On each leg of an exoskeleton a small box gathers the sensor leads. This is its lid, and one shape must serve both legs. Datum: the strut's outer face and the box's middle; y points up, z outward.

- Base plate: 56 x 60 mm, its top at z = 10.
- Circuit board: 51 x 55 mm, its top at z = 14.6.
- Terminal blocks, 39 mm long and 14 mm high, along both upright edges, centred at y = -6.5, outer faces at x = ±28.5. Wires enter from the sides.
- D-sub socket at the upper edge: flange 39 mm long and 12.5 mm high, mouth at y = 30.5.
- M3 threads in the 6 mm strut at y = 6 and -22. The same screws, 25 mm long, must hold base, board and lid.
- It takes knocks; 24 a year.

Two screws must hold three layers, so the lid needs columns that press on the board. Each is 7 mm across where it stands on the board. From z = 19 up it widens to 9.5 mm round a 6.2 mm well for the screw's head. The head sits at z = 21, so a 25 mm screw reaches 4 mm into the strut. From the lid's top at z = 36 it would not reach at all.

The shell is 56 x 60 mm with 2 mm walls, which leaves 0.5 mm round the board. Its rim ends 0.3 mm above the base plate, so the screws load the columns and not the walls.

Both sides have openings 40 mm wide, up to z = 29.1, for the terminal blocks. With an opening on each side the lid suits either leg. The upper edge is open 41 mm wide for the D-sub.

It is powder-printed in PA12, which forms wells and columns without tooling and stands knocks. The outer edge is chamfered 1 mm.

The model, in OpenSCAD:

```openscad
// Breakout lid.

$fn = 96;
eps = 0.01;

clear_3 = 3.4;  // ISO 273 clearance hole
board_t = 1.6;
da15_w = 39;
dsub_flange_w = 12.5;
print_wall = 2;
breakout = [56, 60];
breakout_screws = [6, -22];
breakout_foot = 9;
breakout_rise = 13;
breakout_top = 36;
terminal_l = 39;
terminal_h = 14;
terminal_v = -6.5;

board_face = breakout_rise + board_t;
lid_seat = 21;  // under the heads of the box's two screws
rim = breakout_foot + 1.3;
corner_r = 3;
top_chamfer = 1;

module rounded_rectangle(size, r) {
    offset(r = r)
        square([size.x - 2 * r, size.y - 2 * r], center = true);
}

// Equal round posts or holes at the screws, from z upwards.
module at_screws(diameter, z, height) {
    for (v = breakout_screws)
        translate([0, v, z])
            cylinder(d = diameter, h = height);
}

// A box centred in x and y, standing on z = 0.
module low_box(size) {
    translate([-size.x / 2, -size.y / 2, 0])
        cube(size);
}

module outer_block() {
    height = breakout_top - rim;
    translate([0, 0, rim])
        hull() {
            linear_extrude(height - top_chamfer)
                rounded_rectangle(breakout, corner_r);
            linear_extrude(height)
                rounded_rectangle([breakout.x - 2 * top_chamfer, breakout.y - 2 * top_chamfer],
                                  corner_r - top_chamfer);
        }
}

// Open for the D-sub above and for a terminal block on each edge, so it fits either leg.
module shell() {
    difference() {
        outer_block();
        linear_extrude(breakout_top - print_wall)
            rounded_rectangle([breakout.x - 2 * print_wall, breakout.y - 2 * print_wall], 1);
        translate([0, terminal_v, 0])
            low_box([2 * breakout.x, terminal_l + 1, board_face + terminal_h + 0.5]);
        translate([0, breakout.y / 2, 0])
            low_box([da15_w + 2, 10, board_face + dsub_flange_w + 2.5]);
    }
}

module breakout_lid() {
    difference() {
        union() {
            shell();
            at_screws(7, board_face, breakout_top - board_face - 1);
            at_screws(9.5, lid_seat - print_wall, breakout_top - lid_seat + eps);
        }
        at_screws(6.2, lid_seat, breakout_top);
        at_screws(clear_3, 0, breakout_top);
    }
}

breakout_lid();
```
